- Separates a pump motor's rotor, which runs in vacuum, from its stator, which stands in air. No shaft passes through it.
- z = 0 is the floor of a recess in the motor flange, 58 mm across and 1.5 mm deep. An O-ring 46 × 2 mm lies under that floor.
- The motor's casing clamps the part from the other side with a recess 58 mm across and 2.5 mm deep, round a 44 mm hole. The part must centre the casing.
- Rotor: 38 mm across from z 21.5 to 69.5, then a screw head up to z 77.5; 5,000 rpm.
- Stator: 42.5 mm bore, z 24.5–69.5. Motor lid: z 87.5.
- A six-pole field, 250 Hz at full speed, passes through the wall.
- Load: 0.1 MPa from outside. Heat: up to 130 °C, where a switch in the winding stops the motor.
- 300 a year.

Rotor and stator leave 2.25 mm a side for wall and clearances. A metal wall there would heat up in the 250 Hz field, so the can is plastic, and PEEK keeps most of its stiffness up to 130 °C.

The tube is 39 mm inside and 42 mm outside. Its 1.5 mm wall stays 0.5 mm off the rotor and 0.25 mm off the stator. Air pressure could buckle it, but a long tube of this section holds 2 × 3,500 / 0.86 × (1.5 / 40.5)³ = 0.4 MPa when cold, four times the load. The closed end is 3 mm thick and sees 1.24 × 0.1 × 19.5² / 3² = 5 MPa. It ends at z 83.5, clear of both screw head and lid.

The rim is 57.9 mm across and 4 mm thick. It fills both recesses, so it presses on the O-ring and centres the casing. A 0.8 mm radius eases the corner between rim and tube.

At 300 a year it is turned from bar: bored while the bar is thick, then held by the rim and turned down outside.

The model, in CadQuery:

```python
"""Motor can. Parts the rotor, in vacuum, from the stator, in air; its flange centres the casing."""

import cadquery as cq

LEAD_IN = 0.5
CAN_D = 42
CAN_WALL = 1.5
CAN_L = 83.5
CAN_FLANGE_D = 58
CAN_FLANGE_T = 4
CAN_END = 3

inner, outer, rim = CAN_D / 2 - CAN_WALL, CAN_D / 2, CAN_FLANGE_D / 2 - 0.05

# Profile of radius and height, revolved about z
can = (
    cq.Workplane("XZ")
    .polyline([
        (inner, LEAD_IN), (inner + LEAD_IN, 0), (rim - 0.3, 0), (rim, 0.3),
        (rim, CAN_FLANGE_T), (outer, CAN_FLANGE_T), (outer, CAN_L), (0, CAN_L),
        (0, CAN_L - CAN_END), (inner, CAN_L - CAN_END),
    ])
    .close()
    .revolve(360, (0, 0), (0, 1))
)

# Inside corners: the foot of the tube on the flange and the closed end of the bore
can = (
    can.edges("%CIRCLE")
    .filter(lambda e: e.radius() < outer + 0.1 and CAN_FLANGE_T - 0.1 < e.Center().z < CAN_L - 0.1)
    .fillet(0.8)
)

# Outer edge of the closed end
can = can.faces(">Z").edges("%CIRCLE").fillet(2)

result = can
```
